- Joins a thin formed ABS cover to an aluminium post in the rear column of a delivery robot. No fastener may show on the cover's outside.
- Post: a flat face 40 mm wide. A 4.5 mm hole runs through its 20 mm depth, on the boss's axis. A screwdriver reaches it only from the far side.
- Cover: its flat inside face lies parallel to the post's face, 18 mm away, and is 3 mm thick.
- The cover is taken off for service and put back, so the joint at the post must survive repeated use.
- Worst load: someone tugs the cover with 100 N straight off one boss.
- Dry, indoors.
- 900 a year.

The tug has to pass from a thin sheet into one screw, so the boss is a small foot with a broad sole. The sole is a 24 × 24 mm pad bonded to the cover: 100 N over 562 mm² is 0.18 MPa, little for an adhesive, and nothing shows outside.

From the pad an 11 mm stem reaches the post, 18 mm in all. A screw cut straight into plastic would wear with service, so the stem takes a brass M4 insert, 8 mm long, in a 5 mm hole. That leaves 3 mm of wall.

An M4 × 30 screw from the far side uses 20 mm in the post. The remaining 10 mm fills the insert and stands out 2 mm, so the hole is 12 mm deep.

Nylon powder printing makes the stem and pad in one piece without a tool, with many bosses nested in one build.

The part in build123d (millimetres):

```python
"""Rear cover boss."""

from build123d import *

CUT = Mode.SUBTRACT
INSERT_D, INSERT_L = 5, 8  # hole for an M4 heat-set insert
WALL = 3
POST_D = 20
POST_Y = (-168, 180)
REAR_Y = 211


def rod(d, start, end, mode=Mode.ADD):
    """A cylinder between two points, added to the piece being built or cut from it."""
    way = Vector(end) - Vector(start)
    add(Solid.make_cylinder(d / 2, way.length, Plane(start, z_dir=way)), mode=mode)


def panel(width, height, r):
    with BuildSketch() as sketch:
        RectangleRounded(width, height, r)
    return sketch.sketch


REAR_BOSS_L = REAR_Y - WALL - POST_Y[1] - POST_D / 2
length = REAR_BOSS_L
lean = 0

pad = Plane(Location((0, 0, length), (0, lean, 0)))
with BuildPart() as part:
    rod(11, (0, 0, 0), (0, 0, length - 1.5))
    extrude(pad * panel(24, 24, 4), -3)
    rod(INSERT_D, (0, 0, 0), (0, 0, INSERT_L + 4), CUT)

result = part.part
```
